A holding brake closes by springs and opens by a magnet. The moving plate between them is wanted, 3,000 a year.

- Behind it, 0.2 mm away when closed: the magnet's poles, two flat rings of 31.5 to 55 mm and 83 to 110 mm diameter. Their flux must close through this plate.
- Six springs, 10 mm diameter, push it forward with 230 N each, on a 96 mm circle at 0° and every 60°.
- In front: a friction disc of 85 mm diameter, which loads the plate with 20 N m.
- Three fixed posts, 9 mm diameter, on the 96 mm circle at 90°, 210° and 330°. They guide the plate and keep it from turning, with as little rattle as free sliding allows.
- A 30 mm shaft turns through the middle.
- About 118 °C, no lubrication.

Flux sets the thickness. The inner pole has π × (27.5² − 15.75²) = 1,600 mm². To pass that outward at 27.5 mm radius the plate needs at least 9.3 mm; at 9.7 mm it offers 1,680 mm². Mild steel carries flux well, and the blank is laser cut from plate, then ground on both faces to close flat on the magnet and the disc.

The outside is 110 mm, to cover the outer pole. The 32 mm bore clears the shaft by 1 mm.

Three notches, open at the rim, ride on the posts. They are milled to 9.08 mm, because 0.08 mm of play slides freely and lets the plate turn by only about 0.1°. Each takes 20 / 0.048 / 3 = 139 N on its flank. The notch roots stay 0.29 mm clear of the posts, so only the flanks guide. Zinc plating guards the steel against rust.

The model, in CadQuery:

```python
"""Armature."""

from math import hypot
import cadquery as cq

BRAKE_D = 110
BRAKE_CIRCLE = 96
ARMATURE_T = 9.7
SPACER_D = 9
SPACER_PLAY = 0.08
NOTCH_STOCK = 0.25
SPACER_ANGLES = [90, 210, 330]
ARMATURE_BORE = 32


def armature_blank():
    """A ring with a notch for each spacer."""
    notch_d = SPACER_D - 2 * NOTCH_STOCK
    return (
        cq.Workplane("XY")
        .circle(BRAKE_D / 2)
        .circle(ARMATURE_BORE / 2)
        .extrude(ARMATURE_T)
        .polarArray(BRAKE_CIRCLE / 2 + 10, SPACER_ANGLES[0], 360, 3)
        .slot2D(20 + notch_d, notch_d)
        .cutThruAll()
        .edges("|Z")
        .filter(lambda e: hypot(e.Center().x, e.Center().y) > BRAKE_D / 2 - 0.1 and abs(e.Center().y) > 1)
        .fillet(1.5)
    )


def make_armature():
    notch_d = SPACER_D + SPACER_PLAY
    notches = (
        cq.Workplane("XY")
        .polarArray(BRAKE_CIRCLE / 2 + 10, SPACER_ANGLES[0], 360, 3)
        .slot2D(20 + 2 * NOTCH_STOCK + notch_d, notch_d)
        .extrude(ARMATURE_T)
    )
    return armature_blank().cut(notches)


result = make_armature()
```
